- Anchors the front end of an air bellows on the back of a fingertip, in a hand-training glove.
- Datum: the bellows' axis where it meets this part. The bellows pushes forward along that axis with 13.7 N, and 20.5 N at the highest pressure.
- The glove's cloth lies 11 mm below the axis. It is soft, rounded to about 17 mm radius, and offers 14 mm of usable width and 14 mm of length forward.
- The bellows' neck, 9.1 mm across, swells to about 9.4 mm over a bead and must pass through. A ferrule with an 11 mm flange bears on the front side.
- A blind plug in the neck has a leg that needs a seat 5.1 to 11.8 mm ahead of the datum.
- A braid 2 mm wide ties the part down, centred 4 mm ahead.
- 25,000 a year, worn indoors.

The push acts well above the cloth, so bending sizes the upright. 20.5 N at 9 mm above the foot, on a section 13 mm wide and 2.16 mm thick, gives 18 MPa; beside the eye I estimate 22. ABS yields at about 40, and it moulds well and takes glue and cement.

The upright is 2 mm thick at the axis and tapers by 1 degree for release. A 0.5 mm fillet eases the loaded corner. Its eye is 9.7 mm, enough for the swollen neck yet small enough to back the 11 mm flange. A 0.3 mm chamfer on the bellows side keeps that edge from cutting the neck.

The foot is 13 mm wide, 12 mm long and 2.2 mm thick. Its underside is hollowed to 17 mm radius, so the glue bears across the whole width. It is set 0.15 mm into the soft cloth. In front of the upright the foot is clear for the braid and then the plug's leg.

CAD program (CadQuery, mm):

```python
"""Tip bracket."""

import math
import cadquery as cq

LEVER = 21  # air line above the wearer's joints
FINGER_TOP = 10
UPRIGHT_T, UPRIGHT_R, UPRIGHT_DRAFT, UPRIGHT_FILLET = 2, 6.3, 1, 0.5
FOOT_W, FOOT_T, SADDLE_R, FOOT_SINK = 13, 2.2, 17, 0.15
TIP_FOOT_L = 12
EYE_D = 9.7
EYE_CHAMFER = 0.3
CLOTH_T = 1.5


def sole(saddle):
    """Height of a bracket's underside at its middle and at its edges, from the air line."""
    middle = FINGER_TOP - FOOT_SINK - LEVER + (0 if saddle else CLOTH_T - FOOT_SINK)
    return middle, middle - (SADDLE_R - math.sqrt(SADDLE_R ** 2 - FOOT_W ** 2 / 4)) * saddle


length = TIP_FOOT_L
saddle = True

(middle, edge), lean = sole(saddle), math.tan(math.radians(UPRIGHT_DRAFT))
bracket = (
    cq.Workplane("XZ")
    .moveTo(-UPRIGHT_R, 0.3)
    .threePointArc((0, UPRIGHT_R), (UPRIGHT_R, 0.3))
    .lineTo(FOOT_W / 2, edge + FOOT_T)
    .lineTo(FOOT_W / 2, edge)
    .threePointArc((0, middle), (-FOOT_W / 2, edge))
    .lineTo(-FOOT_W / 2, edge + FOOT_T)
    .close()
    .extrude(length)
)

# the room over the foot
foot = (
    cq.Workplane("XZ", origin=(0, 0, middle - SADDLE_R))
    .circle(SADDLE_R + FOOT_T)
    .extrude(2 * length, both=True)
)
room = (
    cq.Workplane("YZ")
    .polyline([
        (-UPRIGHT_T - 14 * lean, -14),
        (-UPRIGHT_T + 7 * lean, 7),
        (-length - 1, 7),
        (-length - 1, -14),
    ])
    .close()
    .extrude(FOOT_W, both=True)
    .cut(foot)
)
bracket = (
    bracket.cut(room)
    .edges(cq.selectors.NearestToPointSelector((0, -UPRIGHT_T, middle + FOOT_T)))
    .fillet(UPRIGHT_FILLET)
)

eye = cq.Workplane("XZ").circle(EYE_D / 2).extrude(2 * length, both=True)
bracket = (
    bracket.cut(eye)
    .faces(">Y")
    .edges("%CIRCLE")
    .edges(cq.selectors.RadiusNthSelector(0))
    .chamfer(EYE_CHAMFER)
)

result = bracket
```
